This cover closes the body of a small four-armed quadcopter from above and steadies its four drives; 100,000 are needed a year. Heights count from the plane where it meets the lower body, distances from the centre along each arm: a 7 mm motor stands at 91.3 mm and reaches 20 mm up, and a bearing tower at 107.5 mm, 7 mm across at its top 10.9 mm up and widening by 1° a side, must not rock. Screws of 1.4 mm come up from below at 38 mm, and at 91.3 mm with 8.2 mm to either side, each through a 3.2 mm cup, 1.5 mm high, that takes the tip of its boss; a propeller guard that passes on pushes of about 5 N sits on a flat 8.2 mm up, with a screw at 122.3 mm and two hooked claws, 2.4 mm wide and 3.5 mm long, 12.2 mm to either side of the tower, whose toes pass 1 mm below that flat. In each arm lies a lens whose two 1.2 mm pegs end at the meeting plane, at 46 and 72 mm; the cover must hold them down.

Large, thin and seen from every side: that calls for moulded ABS, 0.9 mm thick. A field 24 mm wide, from the tail to 16 mm past the middle, is 1.1 mm thick, to lead the melt inward from a gate at the tail.

Each motor gets a hood. A rib inside it stops 0.2 mm above the can, so the motor can't climb out of its seat, and three slots in the shoulder let heat out. They face upward, so the mould forms them in its straight pull.

Around each tower the deck has a 7.6 mm hole with a collar. Four ribs inside follow the tower's taper and grip it, which ties it to the shell near its top.

The claw holes are 3.8 × 2.7 mm: the claws drop in, then slide inward until their toes lie under the deck. All screws bite in 3 mm bosses with 1.1 mm pilot holes.

The part in FreeCAD (millimetres):

```python
"""Upper shell."""

import math
import FreeCAD as App
import Part
from FreeCAD import Vector

ROTOR_U = 107.5
ARM_ANGLES = (135, 45, -45, -135)
WALL = 0.9
DRAFT = 1
LEAD_IN = 0.3
PLAY = 0.15  # a side, between mouldings
GRIP_RIB = 1
OUTLINE = [(22.6, 22.6, 10), (26, 19.6, 10), (30, 17.3, 9.8), (36, 15.2, 9.4), (43, 13.9, 8.8), (50, 13, 8.2), (58, 11.9, 7.6),
           (66, 10.7, 6.8), (73, 9.6, 6), (79, 9, 5.6), (84, 9.6, 5.4), (89, 11.5, 5), (95, 14.2, 4.6), (101, 16.7, 4),
           (107.5, 17.8, 3.6), (114, 16.6, 3.6), (119.5, 13.2, 3.6), (124, 7.2, 3.6), (126, 0, 3.6)]
DECK = 8.2  # flat top of the pods
CROWN_LINE = ((0, 12, 0), (20, 11.3, -0.07), (42, 9, -0.11), (76, 6.3, 0), (98, DECK, 0))  # radius, height, slope
FLANK_LEAN, FLANK_END = 2.5, 12  # the flank leaves the seam and meets the crown at these angles
NECK_SEAM_U, NECK_SEAM = 79, (0.6, 0.2)  # line where the pod meets the arm: its width and depth
FLOW_LEADER, FLOW_LEADER_X = (52, 24), -10  # here the shell is 1.1 thick, and leads the melt from the tail past the middle
PANEL_R, PANEL_ARC, PANEL_BEAD = 19.5, 124, (1, 0.3)
GILL_U, GILL_V, GILL_PITCH, GILL_SLANT, GILL = 49.3, 11, 2.2, 25, (2.8, 1)
CAP_R, CAP_TOP, CAP_ROUND, CAP_DRAFT, CAP_FLARE, CAP_FOOT = 6.6, 23.7, 2.2, 4, 13.5, (9.2, 4.3)  # heights
VENT, VENT_R = (2.9, 1.7), 4.8
COLLAR_Z = 5.8  # mouth of the collar in which the deck grips a bearing tower
SCREW_GRIP = 2
PILOT_D = 1.1
PILOT_L = 4.6
BOSS_D = 3
ROOT_SCREW_U, POD_SCREW_V, SHELL_SCREW_L = 38, 8.2, 7
PEG_L = 1
CORELESS_MOTOR_L = 20  # can length, without the front bearing's nose
MODULE = 0.4
PINION_TEETH = 9
GEAR_TEETH = 72
CENTRES = MODULE * (PINION_TEETH + GEAR_TEETH) / 2
MOTOR_U = ROTOR_U - CENTRES
PRESS = 0.05
TOWER_D = 7
TOWER_TOP = 10.9
PLATE = 1.1
PEG_SEAT = -PLATE - PEG_L - 0.1
POD_SCREW_Z = PEG_SEAT - WALL
GUARD_ROOT, GUARD_SCREW_X = (2, 12.2), 14.8
CLAW = (2.2, 2.4)
CLAW_REAR = 0.2
CLAW_TOE = 1.3
LIGHT_U = 59
STRIP_PEG_X = 13
FINGER_D = 2
UP = Vector(0, 0, 1)
ARMS = [App.Placement(Vector(), App.Rotation(UP, angle)) for angle in ARM_ANGLES]


def tan(degrees):
    return math.tan(math.radians(degrees))


def post(d, tip, root):
    """A drafted boss or core pin: d across at the height tip, growing toward root."""
    radii = (d / 2, d / 2 + abs(root - tip) * tan(DRAFT))
    return Part.makeCone(*(radii if tip < root else radii[::-1]), abs(root - tip), Vector(0, 0, min(tip, root)))


def pin(d, z0, z1):
    """A straight hole or peg."""
    return Part.makeCylinder(d / 2, z1 - z0, Vector(0, 0, z0))


def lead_in(d, mouth):
    """The chamfer at the mouth of a bore that runs up from it."""
    return Part.makeCone(d / 2 + LEAD_IN * 0.7, d / 2, LEAD_IN, Vector(0, 0, mouth))


def slab(length, width, z0, z1):
    """A straight block."""
    return Part.makeBox(length, width, z1 - z0, Vector(-length / 2, -width / 2, z0))


def slot(length, width, z0, z1):
    """A block with round ends, length overall."""
    x, r = (length - width) / 2, width / 2
    sides = [
        Part.LineSegment(Vector(-x, -r, z0), Vector(x, -r, z0)),
        Part.Arc(Vector(x, -r, z0), Vector(x + r, 0, z0), Vector(x, r, z0)),
        Part.LineSegment(Vector(x, r, z0), Vector(-x, r, z0)),
        Part.Arc(Vector(-x, r, z0), Vector(-x - r, 0, z0), Vector(-x, -r, z0)),
    ]
    return Part.Face(Part.Wire([side.toShape() for side in sides])).extrude(Vector(0, 0, z1 - z0))


def at(u, v, turn=0):
    return App.Placement(Vector(u, v, 0), App.Rotation(UP, turn))


def on_arms(*points):
    """The places of points (u, v) or (u, v, turn) on all four arms."""
    return [arm * at(*point) for arm in ARMS for point in points]


def copies(shape, places):
    return [shape.transformed(place.toMatrix()) for place in places]


def height(radius):
    """Height of the crown line at a radius."""
    for (r0, z0, s0), (r1, z1, s1) in zip(CROWN_LINE, CROWN_LINE[1:]):
        if radius < r1:
            t, run = (radius - r0) / (r1 - r0), r1 - r0
            return z0 + (z1 - z0) * t * t * (3 - 2 * t) + run * t * (1 - t) * (s0 * (1 - t) - s1 * t)
    return CROWN_LINE[-1][1]


def spline(points, ends, run):
    """The cubic spline that passes the points at the parameters run, with these derivatives at its ends."""
    t = [run[0], *run, run[-1]]
    rows = [(points[0] + ends[0] * ((run[1] - run[0]) / 3), 0.0)]
    for i in range(1, len(points) - 1):
        a, b, c, d, e = t[i - 1:i + 4]
        left, right, middle = (c - a) / (d - a), (c - b) / (e - b), (c - b) / (d - b)
        low, high = (1 - middle) * (1 - left), middle * right
        known, factor = rows[-1]
        scale = 1 / (1 - low - high - low * factor)
        rows.append(((points[i] - known * low) * scale, high * scale))
    poles = [points[-1], points[-1] - ends[1] * ((run[-1] - run[-2]) / 3)]
    for known, factor in reversed(rows):
        poles.append(known - poles[-1] * factor)
    poles.append(points[0])
    curve = Part.BSplineCurve()
    curve.buildFromPolesMultsKnots(poles[::-1], [4] + [1] * (len(points) - 2) + [4], run, False, 3)
    return curve


def stations():
    """One arm's outline from waist to waist: place, inward normal, flank width and run along it."""
    rows = OUTLINE + [(u, -v, width) for u, v, width in OUTLINE[-2::-1]]
    points = [Vector(u, v, 0) for u, v, _ in rows]
    run = [sum(((b - a).Length for a, b in zip(points[:k], points[1:])), 0.0) for k in range(len(points))]
    ends = [Vector(1, -1, 0).normalize(), Vector(-1, -1, 0).normalize()]
    curve = spline(points, ends, run)
    normals = [curve.tangent(t)[0].cross(UP) for t in run]
    return list(zip(points, normals, [row[2] for row in rows])), run, ends


def contour(place):
    """A closed curve round all four arms; place(point, normal, width) moves each station."""
    rows, run, ends = stations()
    edge = spline([place(*row) for row in rows], ends, run).toShape()
    return Part.Wire(copies(edge, ARMS))


def flank(t, width, high, wall):
    """Inset and height of the rounded flank, from the seam (t = 0) to the crown (1) and straight on past it."""
    knee = Vector(high * tan(FLANK_LEAN), high - width * tan(FLANK_END), 0)
    end, s = Vector(width, high, 0), min(t, 1)
    way = (knee * (1 - s) + (end - knee) * s).normalize()
    spot = knee * (2 * s * (1 - s)) + end * (s * s) + way * ((t - s) * (width + 4))
    return spot.x + wall * way.y, (spot.y - wall * way.x) * (t > 0)


def skin(wall=0.0):
    """The upper half of the body as one solid, or with wall the room inside it."""

    def level(t, top=None):
        def place(point, normal, width):
            inset, z = flank(t, width, height((point + normal * width).Length), wall)
            return point + normal * inset + Vector(0, 0, z if top is None else top)
        return contour(place)

    levels = [level(t) for t in (0, 0.2, 0.4, 0.6, 0.8, 1, 1.2)]
    lid = level(1.2, CAP_TOP)
    sides = Part.makeLoft(levels, False, False, False, 8).Faces + Part.makeLoft([levels[-1], lid], False, True).Faces
    flanks = Part.makeCompound([*sides, Part.Face(levels[0]), Part.Face(lid)])
    flanks.sewShape()
    flanks = Part.makeSolid(flanks.Shells[0])
    if not flanks.isValid():
        flanks.fix(1e-7, 1e-7, 1e-3)

    # the profile lies on the tail's side
    reach, top = OUTLINE[-1][0] + 10, -wall
    first, last = [Vector(-r, 0, z + top) for r, z, _ in (CROWN_LINE[0], CROWN_LINE[-1])]
    poles = [first]
    for (r0, z0, s0), (r1, z1, s1) in zip(CROWN_LINE, CROWN_LINE[1:]):
        third = (r1 - r0) / 3
        poles += [Vector(-r0 - third, 0, z0 + top + s0 * third), Vector(-r1 + third, 0, z1 + top - s1 * third)]
    poles.append(last)
    crown = Part.BSplineCurve()
    crown.buildFromPolesMultsKnots(poles, [4, 2, 2, 2, 4], [float(r) for r, _, _ in CROWN_LINE], False, 3)
    rest = Part.makePolygon([last, Vector(-reach, 0, last.z), Vector(-reach, 0, -1), Vector(0, 0, -1), first])
    dome = Part.Face(Part.Wire([crown.toShape(), *rest.Edges])).revolve(Vector(), UP, 360)
    return dome.common(flanks)


def arc(centre, start, end):
    """The short arc about centre from start to end."""
    middle = centre + ((start + end) * 0.5 - centre).normalize() * (start - centre).Length
    return Part.Arc(start, middle, end).toShape()


def motor_cap(wall=0.0):
    """The hood over a motor, or with wall the room inside it."""
    top, (foot_r, foot_z) = CAP_TOP - wall, CAP_FOOT
    corner, flare = [Vector(CAP_R - wall + (CAP_TOP - z) * tan(CAP_DRAFT), 0, z) for z in (top, CAP_FLARE)]
    foot = Vector(foot_r - 1.6 * wall, 0, foot_z)
    down = Vector(tan(CAP_DRAFT), 0, -1).normalize()
    out = Vector(-down.z, 0, down.x)
    # rounded shoulder
    radius = CAP_ROUND - wall
    trim = radius * tan(45 - CAP_DRAFT / 2)
    round_start, round_end = corner - Vector(trim, 0, 0), corner + down * trim
    shoulder = arc(round_start - Vector(0, 0, radius), round_start, round_end)
    # the flare runs on from the drafted side
    chord = foot - flare
    skirt = arc(flare + out * (chord.dot(chord) / (2 * chord.dot(out))), flare, foot)
    inside = Part.makePolygon([foot, Vector(0, 0, foot_z), Vector(0, 0, top), round_start])
    side = Part.LineSegment(round_end, flare).toShape()
    return Part.Face(Part.Wire([*inside.Edges, shoulder, side, skirt])).revolve(Vector(), UP, 360)


def cap_vents():
    """Three slots in the shoulder of each motor's hood."""
    z = CORELESS_MOTOR_L + 1
    places = on_arms((MOTOR_U, VENT_R, 90), (MOTOR_U - VENT_R, 0, 180), (MOTOR_U, -VENT_R, 270))
    return copies(slot(*VENT, z, z + CAP_TOP), places)


def patches(places, length, width, core):
    """Rectangles at these places, of all that lies outside this core."""
    return [block.cut(core) for block in copies(slab(length, width, 0, CAP_TOP), places)]


tower_hole, necks, thick = TOWER_D + 4 * PLAY, on_arms((NECK_SEAM_U, 0)), WALL + NECK_SEAM[1]
motors, rotors = on_arms((MOTOR_U, 0)), on_arms((ROTOR_U, 0))
root_screws = on_arms((ROOT_SCREW_U, 0))
pod_screws = on_arms((MOTOR_U, POD_SCREW_V), (MOTOR_U, -POD_SCREW_V))
guard_screws = on_arms((ROTOR_U + GUARD_SCREW_X, 0))

thick_core = skin(thick)
room = skin(WALL)
room = room.cut(patches(necks, 4 * WALL, 2 * CAP_TOP, thick_core))  # the wall keeps its thickness behind the neck's seam
room = room.cut(patches([at(FLOW_LEADER_X, 0)], *FLOW_LEADER, thick_core))
room = room.fuse(copies(motor_cap(WALL), motors))
# rib that keeps the motor down
room = room.cut(copies(slab(CAP_R, WALL, CORELESS_MOTOR_L + 0.2, CAP_TOP), on_arms((MOTOR_U + CAP_R - 1.6, 0))))
# screw bosses
room = room.cut(copies(post(BOSS_D, 0, CROWN_LINE[0][1]), root_screws + pod_screws + guard_screws))
# collars of the bearing towers
room = room.cut(copies(post(tower_hole + 2 * WALL, COLLAR_Z, DECK), rotors))

# four ribs follow the tower's taper and grip it, behind a lead-in
tower_seat = pin(tower_hole, 0, TOWER_TOP).cut([
    slab(2 * tower_hole, GRIP_RIB, 0, TOWER_TOP),
    slab(GRIP_RIB, 2 * tower_hole, 0, TOWER_TOP),
]).rotated(Vector(), UP, 45)
tower_seat = post(TOWER_D - PRESS, TOWER_TOP, 0).fuse([
    *tower_seat.Solids,
    Part.makeCone(tower_hole / 2 + LEAD_IN, TOWER_D / 2 - PLAY, 1, Vector(0, 0, COLLAR_Z)),
])

bead_r = PANEL_BEAD[0] * 0.55
bead = Part.makeTorus(PANEL_R, bead_r, Vector(0, 0, height(PANEL_R) + PANEL_BEAD[1] - bead_r), UP, 0, 360, PANEL_ARC)

shell = skin().fuse(copies(motor_cap(), motors))
shell = shell.cut(room)
shell = shell.cut(patches(necks, NECK_SEAM[0], 2 * CAP_TOP, skin(NECK_SEAM[1])))
# edges of the round panel
shell = shell.fuse(copies(bead, [at(0, 0, -PANEL_ARC / 2), at(0, 0, 180 - PANEL_ARC / 2)]))
# gills
gills = [(GILL_U + k * GILL_PITCH, side * (GILL_V - k * 0.3), side * (90 + GILL_SLANT)) for side in (1, -1) for k in (-1, 0, 1)]
shell = shell.cut(copies(slot(*GILL, 0, CAP_TOP), on_arms(*gills)))
shell = shell.cut(cap_vents())
shell = shell.cut(copies(tower_seat, rotors))
# holes for the guards' claws
claw_length, claw_width = CLAW[0] + CLAW_TOE + 2 * PLAY, CLAW[1] + 2 * PLAY
claw_hole = Part.makeBox(claw_length, claw_width, 3, Vector(0, -claw_width / 2, DECK + 1 - 3))
shell = shell.cut(copies(claw_hole, on_arms(*[(ROTOR_U + CLAW_REAR - PLAY, side * GUARD_ROOT[1]) for side in (1, -1)])))
for head, places in ((-SCREW_GRIP, root_screws), (POD_SCREW_Z, pod_screws)):
    shell = shell.cut(copies(pin(PILOT_D, -1, head + SHELL_SCREW_L + 0.6), places))
    shell = shell.cut(copies(lead_in(PILOT_D, 0), places))
shell = shell.cut(copies(pin(PILOT_D, DECK - PILOT_L, DECK + 1), guard_screws))
for u in (LIGHT_U - STRIP_PEG_X, LIGHT_U + STRIP_PEG_X):  # fingers that hold the lenses down by their pegs
    shell = shell.fuse(copies(post(FINGER_D, 0, height(u) - WALL / 2), on_arms((u, 0))))

result = shell
Part.show(result)
```
